A control box on a field robot needs a rainproof door that opens 90°, five a year. From the outer face of the hinge-side wall and the pod's lower edge, the box spans x 0 to 500 and z 10 to 600, and its opening x 35 to 445 and z 35 to 573. A 3 mm thick frame surrounds the opening, with a foam gasket 10 mm wide on it that must be squeezed from 3 to 2 mm. Two bought hinges, at z 166 and 434, have weld-on leaves that lie 5 mm outside the wall. Two bought quarter-turn locks have a 45 × 62 mm plate, two M4 screws 44 mm apart and a tongue that reaches 28 mm from the spindle and is put in from outside.

A flat sheet would bow between hinges and locks and leave the gasket loose. I fold all four edges back into an 18 mm rim, which makes a stiff pan from 2 mm DC01, a steel that bends and welds cleanly. The corners are left open by small reliefs, so an ordinary press brake can fold it.

The pan is 508 × 603 mm. Its rim laps the box by 14 mm and sheds rain over the top edge. On the hinge side the rim's outer face stands 5 mm outside the wall, in the plane of the hinge leaves, which are welded to it.

The locks sit at x 425, 20 mm inside the opening, so each tongue catches 8 mm of frame. Their slots are 15 × 58 mm, long enough to pass the tongue from outside. Beside each slot are two 5.4 mm holes for pressed-in M4 nuts.

CAD program (CadQuery, mm):

```python
"""Door A."""

import cadquery as cq


def grid(xs, ys):
    return [(x, y) for x in xs for y in ys]


def shifted(points, by):
    return [(x + by[0], y + by[1]) for x, y in points]


def both(size):
    return (-size, size)


CLINCH = {4: (5.4, 7.9, 2), 6: (8.7, 11, 4)}  # shank, body, height
POD_OUT = 170
BOX_W = 500
BOX_H = 600
BOX_FRONT = 332
BOX_T = 2
BOX_FRAME_T = 3
GASKET_GAP = 2
DOOR_RIM = 18
BOX_IN = POD_OUT - BOX_W
DOOR_Y = BOX_FRONT + BOX_FRAME_T + GASKET_GAP
DOOR_LOCKS = grid([95], (104, 471))
LOCK_SLOT = (15, 58)
LOCK_SCREWS = grid([-15], both(22))
HINGE_RISE = 5


def block(x, y, z):
    """A box between two limits on each axis."""
    return cq.Workplane("XY", origin=(x[0], y[0], z[0])).box(
        x[1] - x[0], y[1] - y[0], z[1] - z[0], centered=False
    )


LOCK_NUTS = [p for at in DOOR_LOCKS for p in shifted(LOCK_SCREWS, at)]


def make_door():
    """A pan, stiff enough to squeeze its gasket, with two hinges on its inner rim and two quarter-turn locks.

    x = 0 lies 330 mm from the outer face of the hinge-side wall, toward the locks; z = 0 is the pod's lower edge, and the door faces +y.
    """
    left, right = BOX_IN - HINGE_RISE, POD_OUT + 1.5 * BOX_T
    low, high = 0, BOX_H + 1.5 * BOX_T
    face, rim, relief = DOOR_Y + BOX_T, DOOR_Y + BOX_T - DOOR_RIM, 2.5 * BOX_T

    # the face with its two side rims
    span = (low + relief, high - relief)
    sides = (
        block((left, right), (rim, face), span)
        .edges("|Z and >Y").fillet(2 * BOX_T)
        .cut(
            block((left + BOX_T, right - BOX_T), (rim, DOOR_Y), span)
            .edges("|Z and >Y").fillet(BOX_T)
        )
    )

    # the face with its lower and upper rims
    span = (left + relief, right - relief)
    ends = (
        block(span, (rim, face), (low, high))
        .edges("|X and >Y").fillet(2 * BOX_T)
        .cut(
            block(span, (rim, DOOR_Y), (low + BOX_T, high - BOX_T))
            .edges("|X and >Y").fillet(BOX_T)
        )
    )

    back = cq.Workplane("XZ", origin=(0, DOOR_Y, 0))
    slots = back.placeSketch(
        cq.Sketch().push(DOOR_LOCKS).rect(*LOCK_SLOT).reset().vertices().fillet(2)
    ).extrude(-BOX_T)
    nuts = back.pushPoints(LOCK_NUTS).circle(CLINCH[4][0] / 2).extrude(-BOX_T)
    return sides.union(ends).cut(slots).cut(nuts)


result = make_door()
```
